The elbow's brake disc needs a seat on the elbow's bearing housing. The housing is a steel tube, 116 mm outside, with its axis vertical; your part is welded round it. Zero is your part's underside; the disc rests on its top face. The disc has four 11 mm holes on a 150 mm circle, for M10 bolts with nuts below. Screw heads under the disc reach in to 220 mm diameter, so stay inside that. The brake holds 285 N m, but the elbow's end stop is worse: a loaded swing against it gives about 560 N m. 60 a year.

A flat ring is all this needs. The hole is 116.4 mm, 0.2 mm clear of the housing all round, so it slips on and is held square for welding. Four 11 mm holes on 150 mm repeat the disc's.

The outside is 176 mm. That leaves 7.5 mm of steel beyond each hole and keeps well within the 220 mm limit. On the inside, an M10 nut's corners stop about 8 mm from the housing, which leaves room for the weld.

The stop's 560 N m at 75 mm radius is 7.5 kN, or 1.9 kN per bolt. Tight M10 bolts carry that by friction between disc and ring, so the holes need no fit. The ring is 8 mm thick.

S235 welds to the housing without trouble. The laser cuts outline, bore and holes in one go, and no machining follows.

CAD program (build123d, mm):

```python
"""Elbow flange. z = 0 is its underside; the disc rests on its top face, at z = 8."""

from build123d import *

ELBOW_D = 116
ELBOW_FLANGE_D = 176
ELBOW_FLANGE_T = 8
ELBOW_PCD = 150
CLEAR = {4: 4.5, 5: 5.5, 6: 6.6, 8: 9, 10: 11, 12: 13.5, 16: 17.5}
WELD_GAP = 0.2
CUT = Mode.SUBTRACT

with BuildPart() as p:
    with BuildSketch():
        Circle(ELBOW_FLANGE_D / 2)
        Circle(ELBOW_D / 2 + WELD_GAP, mode=CUT)
        with PolarLocations(ELBOW_PCD / 2, 4):
            Circle(CLEAR[10] / 2, mode=CUT)
    extrude(amount=ELBOW_FLANGE_T)

result = p.part
```
